Design the arm that carries a rod guide above the hub of a cable reel. 400 are needed each year.

Datum: its lower fixing screw, on the face of the bracket; x back along the frame, y into the frame, z up.

- Bracket: M5 screws at (0, 0) and (21.6, 4.2) in x and z.
- Guide: a stainless tube 26 across, to be joined permanently. Its axis passes (-2.3, 26, 144) and runs backward, turned 14 degrees inward and rising 6.
- A 4 mm rod from the distance counter crosses the arm along y at x 17.7, z 83. It sways a little as the counter swings. A spring round it, 8.5 outside, presses on the arm's inner face with 24 N.
- Load: 150 N along the guide.
- Used outdoors, in sewage and rain.

The guide lies inward of the bracket and askew to it. One bend solves both, if the bend line itself is set askew. I laser-cut the arm from 5 mm stainless 304, which welds to the guide, and fold it once by 36 degrees at 5 mm inside radius. The flange then meets the tube from below along 42 mm of its length.

Because the guide is turned 14 degrees, 150 N x sin 14 = 36 N bends the plate across its thickness. At the screws, 142 mm lower, that is 5.1 N m. The section there is about 29 x 5 net of its holes, or 120 mm³, so the stress from this is about 43 MPa.

The rest of the load, 150 N x cos 14 = 146 N, bends the plate edgewise: 20.7 N m at the screws, where 40 x 5 less the two holes has about 1000 mm³ that way. That adds 21 MPa. The guide's axis also lies 23.5 mm inward of the plate's middle, so the same 146 N twists the plate by 3.4 N m, or about 16 MPa of shear. Together they come to about 70 MPa, a third of the 205 MPa at which 304 yields.

The counter's rod passes through a nearly upright slot, 5.4 x 10. Its height lets the rod sway, and its width is less than the spring's 8.5, so the spring bears on both sides of it.

The part in CadQuery (millimetres):

```python
"""Guide arm. Its bracket face lies on z = 0, with the origin near the rear end of the bend: x runs forward along the bend, y up and z into the frame.
The brief's datum is at (4.4, -104.6, 0) on the part, and at (-29.6, -95.5, 459.9) in the whole reel's coordinates, in which the places below are given."""

import math
import cadquery as cq

CLEAR = {1.6: 1.8, 2: 2.2, 2.5: 2.7, 3: 3.4, 4: 4.5, 5: 5.5, 6: 6.6}  # ISO 273


def sin(angle):
    return math.sin(math.radians(angle))


def cos(angle):
    return math.cos(math.radians(angle))


def tan(angle):
    return math.tan(math.radians(angle))


def point(frame, *at):
    return cq.Vector(*(frame * cq.Location(cq.Vector(*at))).toTuple()[0])


def heading(frame, *way):
    return (point(frame, *way) - point(frame, 0, 0, 0)).normalized()


HUB_Z = 377
TUBE = 19
SIDE = 110  # from the middle to each side tube
SLANT = 49
HUB = cq.Location((0, 0, HUB_Z), (1, 0, 0), 90)  # z toward the open side of the cage
RAILS = HUB * cq.Location((0, 0, 0), (0, 0, 1), -SLANT)  # x down the rails, y across them


def on_rail(along, across):
    at = point(RAILS, along, across, 0)
    return (at.x, at.z)


GUIDE = cq.Location((-114, -90, 595), (0, 0, 1), 14) * cq.Location((0, 0, 0), (0, 1, 0), -6)  # x runs from the mouth back along the rod, y into the cage
GUIDE_D = 26
ARM_T, ARM_BOLTS = 5, [(-82, 32), (-71, 51)]
ARM_SCREWS = [on_rail(*p) for p in ARM_BOLTS]
BRACKET_AT = SIDE - TUBE / 2 - ARM_T
ARM_LEAN, ARM_BEND_R, ARM_TOP = 35, 5, (64, 106)  # the arm's top leans in under the guide tube
SPRING_XZ = (-12, 543)
arm_down = heading(GUIDE, 0, -sin(ARM_LEAN), -cos(ARM_LEAN))
arm_tops = [point(GUIDE, x, 0, 0) + arm_down * (GUIDE_D / 2) for x in ARM_TOP]
arm_folds = [top + arm_down * ((ARM_T / 2 - BRACKET_AT - top.y) / arm_down.y) for top in arm_tops]
arm_line = (arm_folds[0] - arm_folds[1]).normalized()
arm_rise = cq.Vector(0, 1, 0).cross(arm_line)
ARM_ANGLE = math.degrees(math.asin(-arm_down.y / (arm_down - arm_line * arm_down.dot(arm_line)).Length))
arm_back = (ARM_BEND_R + ARM_T / 2) * tan(ARM_ANGLE / 2)
ARM = cq.Plane(
    origin=arm_folds[1] - arm_rise * arm_back - cq.Vector(0, ARM_T / 2, 0),
    xDir=arm_line,
    normal=(0, 1, 0),
)  # x along the start of the bend


def on_arm(x, z):
    at = ARM.toLocalCoords(cq.Vector(x, -BRACKET_AT, z))
    return (at.x, at.y)


ARM_FOLD = (-8, (arm_folds[0] - arm_folds[1]).Length + 2)
ARM_FOOT = [(ARM_FOLD[1], 0), on_arm(-38, 470), on_arm(-29, 408), on_arm(-2, 436), on_arm(5, 472), (ARM_FOLD[0], 0)]
ARM_FLANGE = [
    (ARM_FOLD[0], 0),
    *[((top - arm_folds[1]).dot(arm_line), (top - arm_folds[1]).cross(arm_line).Length - arm_back) for top in arm_tops[::-1]],
    (ARM_FOLD[1], 0),
]
ARM_HOLES = [on_arm(*p) for p in ARM_SCREWS]
slot_x, slot_y = on_arm(*SPRING_XZ)

foot = (
    cq.Workplane("XY")
    .polyline(ARM_FOOT)
    .close()
    .pushPoints(ARM_HOLES)
    .circle(CLEAR[5] / 2)
    .pushPoints([(slot_x, slot_y - 1.5)])
    .slot2D(10, 5.4, 90)
    .extrude(ARM_T)
)
for x, y in ARM_FOOT[2:4]:
    foot = foot.edges(cq.selectors.NearestToPointSelector((x, y, ARM_T / 2))).fillet(4)

fold = ARM_T + ARM_BEND_R  # height of the bend's axis
bend = (
    cq.Workplane("XZ")
    .moveTo(ARM_FOLD[0], 0)
    .rect(ARM_FOLD[1] - ARM_FOLD[0], ARM_T, centered=False)
    .revolve(ARM_ANGLE, (0, fold, 0), (1, fold, 0))
)
flange = (
    cq.Workplane("XY")
    .polyline(ARM_FLANGE)
    .close()
    .extrude(ARM_T)
    .rotate((0, 0, fold), (1, 0, fold), ARM_ANGLE)
)

result = foot.union(bend).union(flange)
```
